- Carries three small motors with flywheels on a satellite's circuit board, their axes square to each other along x, y and z.
- Each motor: 20 mm across, 10 mm long, pilot 5 mm wide and 1 mm high, three M2 threads on a 12 mm circle. The shaft stands 9.5 mm out of the mounting face. Its flywheel, 22 mm across, reaches from 3 to 9.5 mm from that face. A recess in its motor side, 17 mm across and 2.5 mm deep, clears the heads of the motor's M2 screws, which are 4 mm wide and 1.6 mm high.
- Datum: a point on the board's top. M2 screws come up through the board at (-12, -12), (-12, 3) and (3, -4).
- Room: x from -33 to 38 mm, y from -49 to 30 mm, up to 28 mm high.
- Motor and flywheel weigh 30 g together; launch gives 27 g, so 8 N for each.
- The wheels run at up to 6,000 rpm.
- 20 a year.

Three separate brackets would each add their own angular error and screws. One folded sheet holds all three axes, so I cut it by laser from 2 mm 5052-H32 and fold it four times.

Two upright flanges carry the x and y motors on their outer faces, with the flywheels inside the angle. Their axes lie 14 mm over the board, so a wheel of 11 mm radius clears the 2 mm base by 1 mm. The y motor ends at 29 mm, just inside the room.

The third motor hangs under a raised shelf. With the shelf's underside at 11 mm, the motor stays 1 mm off the board and its wheel turns above. The step that carries it is 11 mm wide. Where it leaves the base, it sees 8 N × 17 mm at launch on a section modulus of 7.3 mm³, about 19 MPa.

Each seat has a 5.2 mm hole for the pilot and three of 2.2 mm. The base is tapped M2, which saves nuts under the wheels.

The part in build123d (millimetres):

```python
"""Wheel cradle. A base with two upright flanges and a raised shelf: one motor for each axis."""

from build123d import *

M2_CLEAR = 2.2
CRADLE_T = 2
CRADLE_R = 2
CRADLE_LOW, CRADLE_HIGH = -17, 15  # the flat base, in x and y
CRADLE_FACE = CRADLE_HIGH + CRADLE_R + CRADLE_T
FLANGE_W, WHEEL_Z, X_WHEEL_Y, Y_WHEEL_X = 20, 14, -4, -6
RISER_W, SHELF_Z, SHELF_R, Z_WHEEL_AT = 11, 11, 10, (7.5, -34)
CRADLE_SCREWS = [(-12, -12), (-12, 3), (3, -4)]
MOTOR_PILOT_D = 5
MOTOR_PCD = 12
PILOT_PLAY = 0.2
ON_FLOOR = (Align.CENTER, Align.CENTER, Align.MIN)


def plan(place):
    return place.position.X, place.position.Y


MOTOR_SEATS = [Plane((CRADLE_FACE, X_WHEEL_Y, WHEEL_Z), (0, 0, 1), (-1, 0, 0)).location,
               Plane((Y_WHEEL_X, CRADLE_FACE, WHEEL_Z), (0, 0, 1), (0, -1, 0)).location,
               Plane((*Z_WHEEL_AT, SHELF_Z), (0, -1, 0), (0, 0, 1)).location]
MOTOR_SCREWS = [plan(Rot(0, 0, a) * Pos(MOTOR_PCD / 2, 0)) for a in (0, 120, 240)]


def span(x0, x1, y0, y1):
    """A rectangle by its edges."""
    with BuildSketch(mode=Mode.PRIVATE) as shape:
        with Locations(((x0 + x1) / 2, (y0 + y1) / 2)):
            Rectangle(abs(x1 - x0), abs(y1 - y0))
    return shape.sketch


def bent_section(points, thickness, radius):
    """The section of a sheet whose middle line runs through those corners."""
    with BuildSketch(mode=Mode.PRIVATE) as section:
        with BuildLine():
            FilletPolyline(*points, radius=radius + thickness / 2)
        trace(line_width=thickness)
    return section.sketch


low, wall = CRADLE_T / 2, CRADLE_FACE - CRADLE_T / 2
riser = CRADLE_LOW - CRADLE_R - CRADLE_T / 2
upright = bent_section([(CRADLE_HIGH - 1, low), (wall, low), (wall, WHEEL_Z)], CRADLE_T, CRADLE_R)
step = bent_section([(CRADLE_LOW + 1, low), (riser, low), (riser, SHELF_Z + low), (Z_WHEEL_AT[1], SHELF_Z + low)], CRADLE_T, CRADLE_R)
with BuildPart() as cradle:
    extrude(span(CRADLE_LOW, CRADLE_HIGH, CRADLE_LOW, CRADLE_HIGH), amount=CRADLE_T)
    for plane, section, wide in ((Plane.XZ.offset(-X_WHEEL_Y), upright, FLANGE_W), (Plane.YZ.offset(Y_WHEEL_X), upright, FLANGE_W), (Plane.YZ.offset(Z_WHEEL_AT[0]), step, RISER_W)):
        extrude(plane * section, amount=wide / 2, both=True)
    for seat, radius in zip(MOTOR_SEATS, (FLANGE_W / 2, FLANGE_W / 2, SHELF_R)):
        with Locations(seat):
            Cylinder(radius, CRADLE_T, align=ON_FLOOR)
            Cylinder((MOTOR_PILOT_D + PILOT_PLAY) / 2, CRADLE_T, align=ON_FLOOR, mode=Mode.SUBTRACT)
            with Locations(*MOTOR_SCREWS):
                Cylinder(M2_CLEAR / 2, CRADLE_T, align=ON_FLOOR, mode=Mode.SUBTRACT)
    with Locations(*CRADLE_SCREWS):
        Cylinder(2 / 2, CRADLE_T, align=ON_FLOOR, mode=Mode.SUBTRACT)  # M2

result = cradle.part
```
